A laser-safety wall is made of panels between posts. The narrowest panel is stacked from four sheet parts; the lower three are alike and are this part. Three are needed a year.

Datum: midway between the posts, on their outer face.
- The posts are 860 mm apart between centres and 140 mm wide. Leave 8 mm beside each for a light seal; a steel strip covers it and the panel's outer 17 mm.
- The panel is 2,670 mm high and its top part takes 945 mm; these three share the rest equally.
- The outer face is flush with the posts. The inside may reach 80 mm back, like the posts.
- The lowest part is held by M6 screws from above into foot plates, 334 mm either side of the middle and 22 mm behind the face.
- The parts are welded to one another edge to edge.
- No light may pass through the face; stray laser light may strike it.

Light must not pass and the panel must stay flat, so each part is a shallow pan: one closed sheet with four folded edges. The width is 860 − 140 − 2 × 8 = 704 mm, and the height (2,670 − 945) / 3 = 575 mm.

I use 2 mm S235, laser-cut and folded. Steel melts at a far higher temperature than aluminium, and it welds easily. The edges are 40 mm deep, which stiffens the sheet and gives the pans broad faces to meet on. The corners stay open, so no corner has to be drawn or welded; the strips cover the 6 mm notches that this leaves in the face.

The bottom edge has two 8.5 mm holes, 334 mm either side of the middle and 22 mm behind the face, for the M6 screws. They let a screw stand up to 1.25 mm off their middle, as the posts need. A screw's head is 10 mm across, so by itself it would bear on a ring only 0.75 mm wide and could sink into the sheet when it is tightened. I therefore put a wide M6 washer, 18 mm across and 1.6 mm thick, under each head. Its ring is 4.75 mm wide, and keeps more than 3 mm on the narrow side when the screw stands at the hole's edge; a 12 mm washer would keep at most 0.5 mm there. Through washer and sheet, an M6 × 12 screw reaches 8.4 mm into the foot plate. The top edge has 7 mm holes in line with them. All three pans are the same, so they can't be mixed up.

The part in build123d (millimetres):

```python
"""Low pan 860, drawn lying on its outer face, with the origin in the middle of that face. In the wall +Y is up and +Z points inward."""

from build123d import *

PIVOT = 96
PAN_T = 2
PAN_DEEP = 40
PAN_LOW = 575
PAN_END = 18
WINDOWS = {"Large": (870, 380), "Middle": (740, 350), "Small": (440, 215)}  # openings in other panels; this part has none
WALL_FACE = 22
DOWN = (Align.CENTER, Align.CENTER, Align.MAX)
CUT = Mode.SUBTRACT


def facing(way, x=0, y=0, z=0):
    """A place at x, y, z whose z axis points that way."""
    across, normal = {"+X": ((0, 1, 0), (1, 0, 0)), "-X": ((0, 1, 0), (-1, 0, 0)), "+Y": ((1, 0, 0), (0, 1, 0)),
                      "-Y": ((1, 0, 0), (0, -1, 0)), "+Z": ((1, 0, 0), (0, 0, 1)), "-Z": ((1, 0, 0), (0, 0, -1))}[way]
    return Plane((x, y, z), across, normal).location


def spots(points, at=Pos()):
    return [at * Pos(*p) for p in points]


def holes(places, d, depth):
    """Holes that go down from each place."""
    with Locations(*places):
        Cylinder(d / 2, depth, align=DOWN, mode=CUT)


def outline(points, radius=0):
    """A closed polygon as a sketch, its corners rounded."""
    with BuildSketch() as sketch:
        with BuildLine():
            Polyline(*points, close=True)
        make_face()
        if radius:
            fillet(sketch.vertices(), radius)
    return sketch.sketch


def oblong(w, h, r, x=0, y=0):
    with BuildSketch() as sketch:
        with Locations((x, y)):
            RectangleRounded(w, h, r)
    return sketch.sketch


def slab(sketch, z0, z1, at=Pos(), mode=Mode.ADD):
    extrude(at * Pos(0, 0, z0) * sketch, z1 - z0, dir=Plane(at).z_dir, mode=mode)


def folded(points, t, radius=1.5):
    """The section of a sheet folded along these points, which lies to their left; the inside radius is so many times its thickness."""
    line = [Vector(*p) for p in points]
    ways = [(b - a).normalized() for a, b in zip(line, line[1:])]
    lefts = [Vector(-w.Y, w.X) for w in ways]
    other = [p + (a + b) * (t / (1 + a.dot(b))) for p, a, b in zip(line, lefts[:1] + lefts, lefts + lefts[-1:])]
    with BuildSketch() as sketch:
        add(outline(line + other[::-1]))
        for p, q, a, b in zip(line[1:], other[1:], ways, ways[1:]):
            for corner, outside in ((p, a.cross(b).Z > 0), (q, a.cross(b).Z < 0)):
                fillet(sketch.vertices().sort_by_distance(corner)[0], t * (radius + outside))
    return sketch.sketch


def pan(w, h, deep, t):
    """A sheet on z = 0 with four edges folded up, and open corners."""
    for across, along, way in ((w, h, "-Y"), (h, w, "+X")):
        half = along / 2 - 3 * t
        slab(folded([(-across / 2, deep), (-across / 2, 0), (across / 2, 0), (across / 2, deep)], t, 1), -half, half, facing(way))


def window_bolts(window):
    w, h = WINDOWS[window]
    return [(x * (w / 2 + 15), y * (h / 2 + 15)) for x in (-1, 1) for y in (-1, 1)]


pitch = 860
high = PAN_LOW
window = None

half = pitch / 2 - PIVOT
with BuildPart() as part:
    pan(2 * (half + PAN_END), high, PAN_DEEP, PAN_T)
    holes([facing("+Y", x, high / 2, WALL_FACE) for x in (-half, half)], 7, PAN_T)
    holes([facing("-Y", x, -high / 2, WALL_FACE) for x in (-half, half)], 8.5, PAN_T)  # for M6 screws with wide washers
    if window:
        slab(oblong(*WINDOWS[window], 6), 0, PAN_T, mode=CUT)
        holes(spots(window_bolts(window), Pos(0, 0, PAN_T)), 3.7, PAN_T)

result = part.part
```
